- Carries a row of seven sample racks in a −80 °C freezer. The racks are drawn out to the front many times a day.
- Load: 129 kg, spread over the seven. A rack is 140 mm wide and 686 mm deep.
- Datum: the shelf's middle. Slotted uprights stand at both sides, 270 mm in front of and behind it, with 999 mm between their faces. The chamber is 720 mm deep.
- Two welded ribs run from side to side under the shelf at the same ±270 mm. They are 18.8 mm high and 991 mm long, and their ends rest on clips hooked into the uprights.
- Each clip has a lug against the upright, 2 mm thick and 3.6 mm wide, which stands 5 mm above the rib's underside. The lugs have to keep the shelf from sliding.
- Height: 20 mm at most, ribs included.
- Melt water, 70% ethanol, ice scrapers.
- 12,000 a year; a freezer has four.

The ribs carry the load from clip to clip, so the shelf itself only has to be a smooth, stiff-edged deck. A rack is 686 mm long and lies across both ribs, which are 540 mm apart, so the sheet doesn't have to span that gap alone.

- **Material and process:** 1.2 mm stainless 304, laser cut and folded. It stands water, ethanol and scraping.
- **Size:** 997 × 706 mm. That leaves 1 mm to the uprights at each side, and the sheet is 20 mm deeper than a rack.
- **Flanges:** all four turn down by 20 mm. Racks slide over a rounded front edge, and the flanges stiffen the 83 mm beyond each rib's middle.
- **Notches:** two in each side flange, 4 mm wide and 6 mm high. They drop over the clips' lugs with 1 mm of play each way and stop the shelf from sliding. Without them the flanges would ride on the lugs and lift the ribs off the clips. Notches just as high as the 5 mm lugs would have no play in height, and a flange folded a few tenths of a millimetre too deep would still ride on them. The 6 mm leave 1 mm above the lugs.
- **Corners:** square reliefs keep the bends apart.

The part in CadQuery (millimetres):

```python
"""Shelf. Two ribs, welded under it, carry its 129 kg from clip to clip.

Drawn upside down: the middle of the deck's upper face is the origin, and the flanges point up.
"""

import cadquery as cq

SHELF_W, SHELF_D, SHELF_H, SHELF_T, SHELF_Y = 997, 706, 20, 1.2, 425
RIB_YS = (SHELF_Y - 270, SHELF_Y + 270)
CLIP_T = 2
CLIP_LUG = 5
NOTCH_H = CLIP_LUG + 1  # keeps the flanges off the lugs, so that the ribs rest on the clips


def block(wide, high, long, r):
    """Block on z = 0, its two lower edges along y rounded."""
    return (
        cq.Workplane("XY")
        .box(wide, long, high, centered=(True, True, False))
        .edges("|Y and <Z")
        .fillet(r)
    )


def channel(wide, high, long, t):
    """Sheet bent along y; the inside radius is one thickness."""
    inside = block(wide - 2 * t, high, long, t).translate((0, 0, t))
    return block(wide, high, long, 2 * t).cut(inside)


def pan(l, w, high, t):
    """Four flanges, with square reliefs at the corners."""
    ends = channel(l, high, w - 6 * t, t)
    sides = channel(w, high, l - 6 * t, t).rotate((0, 0, 0), (0, 0, 1), 90)
    return ends.union(sides)


# notches for the clips' lugs
notches = (
    cq.Workplane("XY", origin=(0, 0, SHELF_H - NOTCH_H))
    .pushPoints([(0, y - SHELF_Y) for y in RIB_YS])
    .box(SHELF_W, CLIP_T + 2, NOTCH_H, centered=(True, True, False))
)

result = pan(SHELF_W, SHELF_D, SHELF_H, SHELF_T).cut(notches)
```
